In a hand-held hair implanter, this part pushes a graft, 0.9 mm thick and 4 mm long, out of a needle of 1.0 mm bore, while suction draws air past it. Heights count from the skin: the needle's bore begins 11 mm above it, and the plunger that carries this part has its end face at 41.5 mm at rest, with a hole 0.9 mm wide and 3.5 mm deep, and travels 6 mm down under a finger's push of up to 10 N. At the end of the stroke the part must stop level with the skin; it is autoclaved, and 80 are needed a year.

The length follows from the stroke: 41.5 − 6 + 3.5 = 39 mm puts the tip level with the skin when the plunger is down and the wire sits at the bottom of its hole.

The diameter has to let air by and hold the graft back. At 0.8 mm there is 0.1 mm all round in the needle, an open area of 0.28 mm², and a 0.9 mm graft can't slip past. The same size leaves room for glue in the plunger's hole.

Between plunger and needle 30.5 mm stand free. Taken as pinned at both ends, the wire buckles at about 40 N, four times the finger's push.

Straightened 304 wire stands the autoclave and needs only cutting to length. Tumbling rounds the ends, so they neither catch at the needle's mouth nor cut the graft.

The part in OpenSCAD (millimetres):

```openscad
// Stylet, drawn upward from its tip at z = 0. PEN_NOSE, NEEDLE_TIP, SKIN_Z and PLUNGER_END are heights from a level 41 mm above the skin.

$fn = 96;

pen_nose = -25;
pen_stroke = 6;
punch_depth = 4;  // the length of a graft
needle_tip = pen_nose - 20;
skin_z = needle_tip + punch_depth;
plunger_end = 0.5;
stylet_seat = [0.9, 3.5];
stylet = [0.8, plunger_end + stylet_seat[1] - pen_stroke - skin_z];  // at rest it leaves 6.5 of closed bore for the graft, and it stops level with the skin

module wire() {
    cylinder(d = stylet[0], h = stylet[1]);
}

wire();
```
